One of two upright guides for a mixer's clamping plate, this post stands on the base and must be low enough for the raised plate to swing over it. Measured up from the base, a U-bolt for 22 mm bar holds it at 73 mm; a sleeve of 22.6 mm bore slides on it; a lock screw presses on it with 1.7 kN at 264 mm in normal use, and higher for taller vessels; and the swinging plate's foam pad passes at 315 mm, or up to 3 mm lower when the plate droops. An M8 screw enters 10.4 mm from below; the plate sways the post with 46 N at the lock screw's height, the surface is wiped with 70% ethanol, and 1,200 are made a year.

U-bolt and sleeve both call for 22 mm, a stock bar size, so the outside needs no turning. From the U-bolt to the lock screw is 191 mm. The sway bends the post by 46 x 191³ / (3 x 193,000 x 11,500) = 0.05 mm, with a stress of 46 x 191 / 1,045 = 8 MPa.

Stainless 303 machines freely and stands bare under ethanol and the sliding sleeve; a coating would be marked by the lock screw.

The length is 310 mm. That passes 5 mm under the pad when the plate swings level, and leaves 46 mm above the normal lock height for taller vessels. A drooping pad passes as low as 312 mm, which still clears the post by 2 mm; a post of 313 mm would stand 1 mm in its way. Both ends have 0.8 mm chamfers, and the upper one leads the sleeve on. The foot has an M8 thread 15 mm deep in a hole drilled to 20 mm, so the screw clamps before it bottoms.

The part in build123d (millimetres):

```python
"""Short post."""

from build123d import *

UP = (Align.CENTER, Align.CENTER, Align.MIN)
POST_TAP = (15, 20)
POST_D = 22
SHORT_L = 310  # 2 below the pad when the plate droops
POST_CHAMFER = 0.8
GROOVE_D, GROOVE_W, GROOVE_BELOW = 19, 17, 17


def tapped(d, core, thread, deep):
    """A blind thread from z = 0 downward, with its core hole and the drill's point."""
    with BuildPart(mode=Mode.PRIVATE) as hole:
        with BuildSketch(Plane.XZ):
            Polygon((0, 0), (0, -deep - 0.3 * core), (core / 2, -deep), (core / 2, -thread), (d / 2, -thread), (d / 2, 0), align=None)
        revolve(axis=Axis.Z)
    return hole.part


length = SHORT_L
groove = False

with BuildPart() as rod:
    Cylinder(POST_D / 2, length, align=UP)
    chamfer(rod.edges().filter_by(GeomType.CIRCLE), POST_CHAMFER)
    if groove:
        with BuildSketch(Plane.XY.offset(length - GROOVE_BELOW)):
            Circle(POST_D)
            Circle(GROOVE_D / 2, mode=Mode.SUBTRACT)
        extrude(amount=-GROOVE_W, mode=Mode.SUBTRACT)
        shoulder = rod.faces().filter_by(Plane.XY).sort_by(Axis.Z)[-2]  # the groove's upper shoulder; this post has no groove, so the branch is not run
        chamfer(shoulder.outer_wire().edges(), POST_CHAMFER)
    add(tapped(8, 6.8, *POST_TAP), rotation=(180, 0, 0), mode=Mode.SUBTRACT)

result = rod.part
```
